- Door of a spin dryer for wafers; the operator watches the load through it.
- Datum: chamber axis at the door's front face; x right, y up, depth rearward, in mm.
- Opening: x ±218, y -254 to 204, right corners cut off. A steel plate lies at depth 27.
- Hinge pins: 10 diameter, at x -201.5, depth 12.5, reaching 38 into the door. Their blocks fill x -214 to -177.5, y -250 to -200 and 150 to 200. Swing 105°.
- Behind: a plug, 372 diameter, front at depth 19, with eight M4 threads on a 332 circle, evenly spaced, the first 22.5° from the x axis. It holds a 225 window.
- Nitrogen enters through the upper pin, sealed by an O-ring, and feeds the plug's seal at (-131.6, 76).
- Lock striker, M8, at (200, 78). Handle on the right edge, 136 long, seated at x 210, with two M4 screws at y ±45, depth 12.5.
- Loads: clamp 270 N near (204, -86); a broken wafer, 5.8 J at 2,000 rpm.
- Deionized water, warm gas.
- 120 a year.

Besides closing the chamber, this door carries gas from its hinge to its seal. It is routed from both sides of 25 mm polypropylene, which stands the water uncoated.

- **Thickness:** the 10.1 mm hinge bores keep 7.4 mm of plastic before and behind them.
- **Hinge edge:** it is rounded 12 mm on both faces. A square corner would swing 17.7 mm from the pivot, but the plate is only 14.5 mm behind it and the opening's edge 16.5 mm beside it.
- **Gas way:** a 6 mm bore runs down from the upper hinge bore and meets one drilled in from the left edge, whose mouth is plugged. A 3 mm port leads to the seal. The hinge bore's mouth tapers at 18° so that the O-ring enters uncut.
- **Plug and window:** a 373 mm pocket, 6 mm deep, centres the plug. The 188 mm sight hole overlaps the window by 18.5 mm all round, so fragments push it against the door. Containing a broken wafer remains to be tested.

CAD program (OpenSCAD, mm):

```openscad
// Door.

$fn = 96;

DOOR_HALF = 214;
DOOR_TOP = 200;
DOOR_BOTTOM = -250;
DOOR_T = 25;
DOOR_GAP = 4;
DOOR_CUT_TOP = [93, 84];
DOOR_CUT_BOTTOM = [54, -100];
DOOR_HEEL_R = 12;
DOOR_CORNER = 14;
PIVOT_X = -DOOR_HALF + DOOR_T / 2;
PIVOT_DEPTH = DOOR_T / 2;
HINGE_W = 36.5;
HINGE_H = 50;
HINGE_GAP = 3;
HINGE_PIN = 10;
PIN_SEAT = 40;
PIN_RUNNING_D = HINGE_PIN + 0.1;
SIGHT_D = 188;
SIGHT_BEVEL = 6;
DOOR_CIRCLE = 332;
DOOR_CBORE = [8.5, 7];  // diameter, depth
HANDLE_LENGTH = 136;
HANDLE_REBATE = 4;
HANDLE_SCREW_UP = [-45, 45];
HANDLE_TAP = 18;
PLUG_DEPTH = 19;
PLUG_POCKET_D = 373;
SEAL_FEED_R = 152;
SEAL_FEED_ANGLE = 150;
RING_LEAD = 2.5;  // the door's lead-in for the feed pin's O-ring, to ISO 3601-2
RING_LEAD_ANGLE = 18;
GAS_WAY_D = 6;
GAS_PORT_D = 3;
LOCK_AT = [200, 78];
STRIKER_TAP = 19;
CLEAR_M4 = 4.5;
NOTCH_R = 6.5;

eps = 0.01;
LARGE_FN = 360;

function polar(radius, angle) = [radius * cos(angle), radius * sin(angle)];

function bolt_circle(diameter, count = 4) =
    [for (i = [0 : count - 1]) polar(diameter / 2, (i + 0.5) * 360 / count)];

SEAL_FEED = polar(SEAL_FEED_R, SEAL_FEED_ANGLE);
DOOR_NOTCH = [DOOR_BOTTOM + HINGE_H + HINGE_GAP, DOOR_TOP - HINGE_H - HINGE_GAP];
DOOR_SCREWS = bolt_circle(DOOR_CIRCLE, 8);
FEED_MOUTH = [PIVOT_X, DOOR_NOTCH[1], -PIVOT_DEPTH];
FEED_MOUTH_R = PIN_RUNNING_D / 2 + RING_LEAD * tan(RING_LEAD_ANGLE);
GAS_WAY_LENGTH = DOOR_HALF + SEAL_FEED[0] + GAS_PORT_D / 2;

// Cutters start at their mouth and run along +z into the door.
module bore(diameter, depth) {
    translate([0, 0, -eps])
        cylinder(h = depth + eps, d = diameter);
}

// A hole that ends in the cone of a 118 degree drill.
module pointed_bore(diameter, depth) {
    rotate_extrude()
        polygon([[0, -eps], [diameter / 2, -eps], [diameter / 2, depth], [0, depth + 0.3 * diameter]]);
}

module door_outline() {
    notch_x = -DOOR_HALF + HINGE_W + DOOR_GAP;
    difference() {
        union() {
            // Right side, with rounded corners
            offset(r = DOOR_CORNER) offset(delta = -DOOR_CORNER)
                polygon([
                    [DOOR_CUT_BOTTOM[0], DOOR_BOTTOM], [DOOR_HALF, DOOR_CUT_BOTTOM[1]],
                    [DOOR_HALF, DOOR_CUT_TOP[1]], [DOOR_CUT_TOP[0], DOOR_TOP],
                    [notch_x, DOOR_TOP], [notch_x, DOOR_BOTTOM]
                ]);
            // Hinge side, with rounded notches
            offset(r = -NOTCH_R) offset(delta = NOTCH_R)
                polygon([
                    [0, DOOR_BOTTOM], [0, DOOR_TOP],
                    [notch_x, DOOR_TOP], [notch_x, DOOR_NOTCH[1]], [-DOOR_HALF, DOOR_NOTCH[1]],
                    [-DOOR_HALF, DOOR_NOTCH[0]], [notch_x, DOOR_NOTCH[0]], [notch_x, DOOR_BOTTOM]
                ]);
        }
        // Handle rebate
        translate([DOOR_HALF - HANDLE_REBATE + 10, 0])
            offset(r = 5.5)
                square([20 - 2 * 5.5, HANDLE_LENGTH + 12 - 2 * 5.5], center = true);
    }
}

// The door's section across the hinge axis, with x across and y through the thickness.
module heel_section() {
    hull() {
        for (y = [-DOOR_HEEL_R, -DOOR_T + DOOR_HEEL_R])
            translate([-DOOR_HALF + DOOR_HEEL_R, y])
                circle(DOOR_HEEL_R);
        translate([0, -DOOR_T])
            square([DOOR_HALF + 1, DOOR_T]);
    }
}

module door_blank() {
    intersection() {
        translate([0, 0, -DOOR_T])
            linear_extrude(DOOR_T)
                door_outline();
        translate([0, DOOR_TOP + 1, 0])
            rotate([90, 0, 0])
                linear_extrude(DOOR_TOP - DOOR_BOTTOM + 2)
                    heel_section();
    }
}

module sight() {
    translate([0, 0, -DOOR_T - eps])
        cylinder(h = DOOR_T + 2 * eps, d = SIGHT_D, $fn = LARGE_FN);
    translate([0, 0, -SIGHT_BEVEL])
        cylinder(h = SIGHT_BEVEL + eps, r1 = SIGHT_D / 2, r2 = SIGHT_D / 2 + SIGHT_BEVEL + eps, $fn = LARGE_FN);
}

module door() {
    difference() {
        door_blank();

        sight();

        // Plug pocket
        translate([0, 0, -DOOR_T])
            bore(PLUG_POCKET_D, DOOR_T - PLUG_DEPTH, $fn = LARGE_FN);

        for (spot = DOOR_SCREWS)
            translate(spot) {
                translate([0, 0, -DOOR_T - eps])
                    cylinder(h = DOOR_T + 2 * eps, d = CLEAR_M4);
                translate([0, 0, -DOOR_CBORE[1]])
                    cylinder(h = DOOR_CBORE[1] + eps, d = DOOR_CBORE[0]);
            }

        // Striker
        translate([LOCK_AT[0], LOCK_AT[1], -DOOR_T])
            bore(8, STRIKER_TAP);

        // Handle screws
        for (up = HANDLE_SCREW_UP)
            translate([DOOR_HALF - HANDLE_REBATE, up, -PIVOT_DEPTH])
                rotate([0, -90, 0])
                    bore(4, HANDLE_TAP);

        // Hinge pins
        translate([PIVOT_X, DOOR_NOTCH[0], -PIVOT_DEPTH])
            rotate([-90, 0, 0])
                pointed_bore(PIN_RUNNING_D, PIN_SEAT);
        translate(FEED_MOUTH)
            rotate([90, 0, 0])
                pointed_bore(PIN_RUNNING_D, PIN_SEAT);

        // Nitrogen runs from the upper hinge pin to the seal
        translate(FEED_MOUTH)
            rotate([90, 0, 0]) {
                translate([0, 0, -eps])
                    cylinder(h = RING_LEAD + eps, r1 = FEED_MOUTH_R + eps * tan(RING_LEAD_ANGLE), r2 = PIN_RUNNING_D / 2);
                bore(GAS_WAY_D, DOOR_NOTCH[1] - SEAL_FEED[1]);
            }
        translate([-DOOR_HALF, SEAL_FEED[1], -PIVOT_DEPTH])
            rotate([0, 90, 0])
                bore(GAS_WAY_D, GAS_WAY_LENGTH);
        translate([SEAL_FEED[0], SEAL_FEED[1], -DOOR_T])
            bore(GAS_PORT_D, PIVOT_DEPTH);
    }
}

door();
```
